Lab staff must set a stirring paddle 25 mm above the bottom of its glass, ±2, without measuring anything. I'd like a loose gauge for it, kept on the machine; 300 a year.

The paddle's shaft is 9.53 thick and hangs by a clamp collar, 24 across, on a cap 20 across. The user pushes the paddle down until it touches the glass, locks the collar on the cap, lifts the shaft, puts the gauge between cap and collar, pushes the collar down on it, takes it out and locks the collar on the cap again, while an O-ring in the cap holds the shaft up. The glass has a round bottom of radius 50.5; the paddle's lower edge is straight, 42 wide and 4 thick. A pin hangs 4.5 below the collar, 7.5 from the axis on one side, so the gauge goes in on the other. It is stored on a hook-and-loop pad, 20 × 40. It will get wet and be dropped.

Only one size matters, and it isn't 25. The paddle's corners, 21.1 from the axis, meet the round bottom before its middle does: 50.5 − √(50.5² − 21.1²) = 4.6 mm up. The gauge therefore adds the remaining 20.4, as its thickness.

A plain square block can't be put in at a wrong step. One side lies against the shaft, where the cap still supports it over (20 − 9.53) / 2 = 5.2 mm. At 83 long it is easy to hold. The pad goes on one long side, which is 20.4 wide, from 4 to 44 mm from one end; the other 39 mm is left for the shaft. If the pad's end is put in instead, with the pad up or down, its half adds about 1 of the closed pad's 2 mm, and the paddle stands at 26. The corners at the ends are rounded.

A wider block could be stood on edge: at 34 wide it would set the paddle at 34 + 4.6 = 38.6, and words on it would only help those who read them. So the width is 20.4 too, and the block sets 25 on any of its four long sides. Only on end is it still wrong: it would set 83 + 4.6 = 87.6, about halfway up a glass 170 deep, which is plain to see.

ABS doesn't rust, and is softer on the glass than metal. Sheet is planed to 20.4 and the outline is milled, to the same width. At 300 a year a mould isn't worth its cost, and a moulding this thick would sink at its faces.

The model, in CadQuery:

```python
"""Depth gauge. Kept on the column's side; it sets the paddle 25 above the bottom of its own vessel. The head is lowered, the blade pushed down to the glass, and the collar locked on the cap.
The gauge is laid between cap and collar and taken out again; the O-ring holds the shaft there while the collar is locked on the cap anew."""

import cadquery as cq

GAUGE_H = 83
GAUGE_T = 20.4  # 25, less the 4.6 at which the blade's corners meet the round bottom
GAUGE_W = GAUGE_T  # square, so that it sets the same height when it is stood on edge

gauge = (
    cq.Workplane("XY")
    .box(GAUGE_W, GAUGE_H, GAUGE_T, centered=False)
    .edges("|Z and <X")
    .fillet(1)
    .edges("|Z and >X and <Y")
    .fillet(3)
    .edges("|Z and >X and >Y")
    .fillet(2)
)

result = gauge
```
